A shielded RJ45 jack needs a frame that ties together panel, plug, jaws and wire terminals. Datum: middle of the jack's face; x across, y rearward, z up, in mm.

- Panel: nose 14.5 x 16; opening's edges at z -8.7 and 10.6; panel 1.5 to 2 thick, its front at y 7.7. The jack tips in from behind.
- Front plate: y 0 to 1.2; side tabs to y 4.2, z 3.3 to 6.9; rails at |x| 3.2 to 5.85, undersides rising 3° from z -6.1; barbs at y 10.9.
- Plug: port 11.9 x 6.8, centred on z -0.8; below it the latch's slots, 6.3 wide to z -6.1 and 4.06 wide to z -7.3, catching at y 2.4 with 75 N.
- Jaws: four 1.6 pins at y 15, z ±8.45, |x| 5.3 to 6.45; 97 N each.
- Terminal block, from behind: |x| to 6.25, |z| to 7; barbs at y 14; flanges push 320 N forward at y 16.5; latch arm 8.2 wide on top.
- Spring leaf 2.5 wide in each port wall, z -1.
- Conducts screen to panel.
- 500,000 a year.

The frame must conduct, hold small pins under load and be cheap in large numbers, so I die-cast it in zinc and plate it with nickel. It is a tube, open at both ends for two cores.

The plug's latch catches on two shoulders, each about 1.1 x 1.1 mm: 75 / 2.4 = 31 MPa. Two ribs, 0.75 mm thick, carry the front plate's rails. Their tops rise 3°, so the cores can shut on each other there without rubbing.

The jaw pins sit in blind eyes of 1.72 mm. Each pin bears over 1.05 mm, so 97 / (1.6 x 1.05) = 58 MPa. The eyes are cast open and their lips staked over, which leaves a 0.9 mm mouth that a 1.6 mm pin can't leave.

Lugs round the eyes also take the block's flanges. Below the nose a fixed ramp enters the panel first; two posts above and a ledge below stop the jack. The ledge leans 0.3 mm, so that it can tip into a thick panel.

The part in FreeCAD (millimetres):

```python
"""Body."""

import FreeCAD as App
import Part
from FreeCAD import Vector
from math import radians, sin, tan

DRAFT = 0.5
SHUT_OFF = 3  # the lean of edges along which the halves of a tool shut on each other
PLAY, GAP = 0.1, 0.15  # a side, between pieces that nest and pieces that pass
EDGE_R, BREAK_R = 0.4, 0.2
WALL = 1.1  # of the front plate's arms, which carry its barbs
NOSE_W, NOSE_H, NOSE_R = 14.5, 16, 0.6
FACE_T, NOSE_END = 1.2, 12.7
PANEL_FRONT, PANEL_BACK, PANEL_TOP = 7.7, 9.8, 10.4  # the panel's front, the stops behind it and the posts' top inside its opening
PANEL_BOTTOM, RAMP_W, RAMP_Y, STOP_LEAN = -8.7, 4.6, 5.2, 0.3  # the fixed ramp and stop under the nose
POST_IN, POST_OUT, POST_FRONT, POST_TOP, POST_FLAT, POST_END = 5, 6, 8.1, 11.9, 0.8, 14.2
TAB_END, TAB_LOW, TAB_TOP = 4.2, 3.3, 6.9
WINDOW_Y, WINDOW_L, WINDOW_H = 13.2, 1.8, 5
TONGUE_END, TONGUE_TIP, TONGUE_ROOT, TONGUE_R = 15.4, 2.9, 5.6, 1  # tip and root are half heights
PORT_W, PORT_H, PORT_Z = 11.9, 6.8, -0.8
MOUTH = 0.1  # more at the front, for draft
SLOT_W, SLOT_Z, KEY_W, KEY_Z = 6.3, -6.1, 4.06, -7.3  # the two slots for the plug's latch
CATCH_Y = 2.4
COMB_Y = 10.75
PORT_X, SLOT_X = (PORT_W + MOUTH) / 2, (SLOT_W + MOUTH) / 2
PORT_FLOOR = PORT_Z - (PORT_H + MOUTH) / 2
ROOM_X, ROOM_Z = 6.4, 7.15  # half sizes
ROOF_END, ROOF_TIP, RIB_T = 15.6, 0.6, 0.75
FLANK_X = PORT_X - GAP
ARM_IN = FLANK_X - WALL
LEAF_W = 2.5
LEAF_Z = -1
LEAF_GROOVE_W = LEAF_W + 2 * (PLAY + GAP)
LATCH_ARM_W = 8.2
PIVOT_Y, PIVOT_Z, PIVOT_D, PIVOT_PLAY, EYE_X, EYE_MOUTH = 15, 8.45, 1.6, 0.06, 5.2, 0.9
LUG_R, LUG_X, LUG_TOP, LUG_FRONT, LUG_CORNER, BODY_END = 1, 6.35, 9.8, 12.4, 13.6, 16.5
SIDES = (-1, 1)


def slope(degrees):
    return tan(radians(degrees))


def span(size, middle=0):
    return middle - size / 2, middle + size / 2


def rect(u, v, *radius):
    return [(u[0], v[0], *radius), (u[1], v[0], *radius), (u[1], v[1], *radius), (u[0], v[1], *radius)]


def mirrored(half):
    """A whole front view from its right half."""
    return half + [(-u, *rest) for u, *rest in reversed(half)]


def flipped(corners, side):
    return [(u, side * v, *radius) for u, v, *radius in corners]


def outline(corners, u_axis, v_axis):
    """A face through corners (u, v), or (u, v, radius) where they are round."""
    points = [u_axis * corner[0] + v_axis * corner[1] for corner in corners]
    ends, arcs = [], []
    for i, corner in enumerate(corners):
        point = points[i]
        if len(corner) == 2:
            ends.append((point, point))
            arcs.append([])
            continue
        radius = corner[2]
        back = (points[i - 1] - point).normalize()
        ahead = (points[(i + 1) % len(points)] - point).normalize()
        half_angle = back.getAngle(ahead) / 2
        reach = radius / tan(half_angle)
        start, end = point + back * reach, point + ahead * reach
        middle = point + (back + ahead).normalize() * (radius / sin(half_angle) - radius)
        ends.append((start, end))
        arcs.append([Part.Arc(start, middle, end).toShape()])
    edges = []
    for i, (start, end) in enumerate(ends):
        edges.append(Part.LineSegment(ends[i - 1][1], start).toShape())
        edges.extend(arcs[i])
    return Part.Face(Part.Wire(edges))


def box(x, y, z):
    """A box between two values on each axis."""
    return Part.makeBox(x[1] - x[0], y[1] - y[0], z[1] - z[0], Vector(x[0], y[0], z[0]))


def across(corners, x):
    """Extrudes a side view (y, z) between two values of x."""
    face = outline(corners, Vector(0, 1, 0), Vector(0, 0, 1))
    face.translate(Vector(x[0], 0, 0))
    return face.extrude(Vector(x[1] - x[0], 0, 0))


def along(corners, y):
    """Extrudes a front view (x, z) from y[0] to y[1]."""
    face = outline(corners, Vector(1, 0, 0), Vector(0, 0, 1))
    face.translate(Vector(0, y[0], 0))
    return face.extrude(Vector(0, y[1] - y[0], 0))


def drafted(x, z, y):
    """A box from y[0] to y[1], narrowing by the draft."""
    taken = abs(y[1] - y[0]) * slope(DRAFT)
    front, rear = (0, taken) if y[0] < y[1] else (taken, 0)
    return Part.makeWedge(
        x[0] + front, min(y), z[0] + front, z[0] + rear, x[0] + rear,
        x[1] - front, max(y), z[1] - front, z[1] - rear, x[1] - rear,
    )


def rear_room():
    # For the IDC block; its front step catches the face plate's barbs
    room = drafted(span(2 * ROOM_X), span(2 * ROOM_Z), (BODY_END, COMB_Y))
    # The pocket for the plug's latch has the slot's full width at the catch
    return room.fuse(drafted(span(2 * (SLOT_X + drop(BODY_END))), (KEY_Z, PORT_FLOOR), (BODY_END, CATCH_Y)))


def rail_underside(y):
    # The face plate's rails and the ribs under them rise toward the rear
    return SLOT_Z + (y - FACE_T) * slope(SHUT_OFF)


def over_ribs():
    """The side view of the port's room over the ribs."""
    return [(FACE_T, SLOT_Z - PLAY), (COMB_Y, rail_underside(COMB_Y) - PLAY), (COMB_Y, PORT_Z), (FACE_T, PORT_Z)]


def drop(y):
    """What the draft has taken from the port's faces at this depth."""
    return (y - FACE_T) * slope(DRAFT)


half, top, ceiling = NOSE_W / 2, NOSE_H / 2, ROOM_Z - PLAY
lug = [(LUG_FRONT, ceiling), (LUG_FRONT, top), (LUG_CORNER, LUG_TOP, EDGE_R), (BODY_END, LUG_TOP, LUG_R), (BODY_END, ceiling, EDGE_R)]
post = [(POST_FRONT, top), (POST_FRONT, PANEL_TOP, NOSE_R), (PANEL_BACK, PANEL_TOP), (PANEL_BACK, POST_TOP, BREAK_R),
        (PANEL_BACK + POST_FLAT, POST_TOP, 1), (POST_END, LUG_TOP), (POST_END, top)]
tongue = [(NOSE_END, -TONGUE_ROOT), (TONGUE_END, -TONGUE_TIP, TONGUE_R), (TONGUE_END, TONGUE_TIP, TONGUE_R), (NOSE_END, TONGUE_ROOT)]
tab = [(FACE_T, TAB_LOW - PLAY), (TAB_END + PLAY, TAB_LOW - PLAY, NOSE_R), (TAB_END + PLAY, TAB_TOP + PLAY, NOSE_R), (FACE_T, TAB_TOP + PLAY)]

body = along(rect(span(NOSE_W), span(NOSE_H), NOSE_R), (FACE_T, NOSE_END))
body = body.fuse(across([(NOSE_END, ceiling), (ROOF_END, ceiling), (ROOF_END, ROOM_Z + ROOF_TIP), (NOSE_END, top)], span(2 * POST_IN)))
body = body.fuse(across(flipped(lug, -1), span(2 * LUG_X)))
for side in SIDES:
    body = body.fuse(across(post, (side * POST_IN, side * POST_OUT)))
    body = body.fuse(across(lug, (side * (LATCH_ARM_W / 2 + GAP), side * LUG_X)))
    body = body.fuse(across(tongue, (side * (ROOM_X - PLAY), side * half)))
# Fixed keystone ramp, panel seat and a stop that leans, so that the jack tips into a thick panel; a rib ends the lower jaw's swing
ramp = [(RAMP_Y, -top), (PANEL_FRONT - EDGE_R, -LUG_TOP), (PANEL_FRONT, -LUG_TOP), (PANEL_FRONT, PANEL_BOTTOM), (PANEL_BACK, PANEL_BOTTOM),
        (PANEL_BACK + STOP_LEAN, -LUG_TOP), (PANEL_BACK + POST_FLAT, -LUG_TOP), (PANEL_BACK + 2 * POST_FLAT, -top)]
body = body.fuse(across(ramp, span(RAMP_W)))
body = body.fuse(along(mirrored([(RIB_T - GAP, -LUG_TOP), (RIB_T, -top)]), (PANEL_BACK + POST_FLAT, PIVOT_Y)))
body = body.removeSplitter()

# The port; the face plate's rails lie on two ribs
body = body.cut(drafted(span(2 * PORT_X), (PORT_FLOOR, ROOM_Z), (FACE_T, COMB_Y)))
for side in SIDES:
    flank = sorted((side * (SLOT_X + RIB_T), side * PORT_X))
    body = body.cut(drafted(flank, (-ROOM_Z, PORT_Z), (FACE_T, COMB_Y)))
body = body.cut(across(over_ribs(), span(2 * ARM_IN)))
# A groove for each shield leaf, drafted from the front, ends flush with the rear room's wall
groove_x = ROOM_X - (BODY_END - COMB_Y) * slope(DRAFT) + drop(COMB_Y)
body = body.cut(drafted(span(2 * groove_x), span(LEAF_GROOVE_W, LEAF_Z), (FACE_T, COMB_Y)))
# The plug's latch passes the narrow slot and springs out behind its shoulders
body = body.cut(box(span(KEY_W), (FACE_T, CATCH_Y), (KEY_Z, SLOT_Z)))
body = body.cut(rear_room())

for side in SIDES:
    body = body.cut(across(tab, (side * POST_IN, side * half)))
    body = body.cut(across(rect(span(WINDOW_L, WINDOW_Y), span(WINDOW_H), BREAK_R), (side * POST_IN, side * half)))

# Blind eyes, whose rear walls carry the jaws' pull; their lips are staked over the pins
eye = Part.makeCylinder(PIVOT_D / 2 + PIVOT_PLAY, LUG_X - EYE_X, Vector(EYE_X, PIVOT_Y, PIVOT_Z), Vector(1, 0, 0))
mouth = box((EYE_X, LUG_X), span(EYE_MOUTH, PIVOT_Y), (PIVOT_Z, LUG_TOP))
upper = eye.fuse(mouth)
lower = upper.mirror(Vector(0, 0, 0), Vector(0, 0, 1))
for opening in (upper, lower):
    body = body.cut(opening).cut(opening.mirror(Vector(0, 0, 0), Vector(1, 0, 0)))

result = body.removeSplitter()
Part.show(result)
```
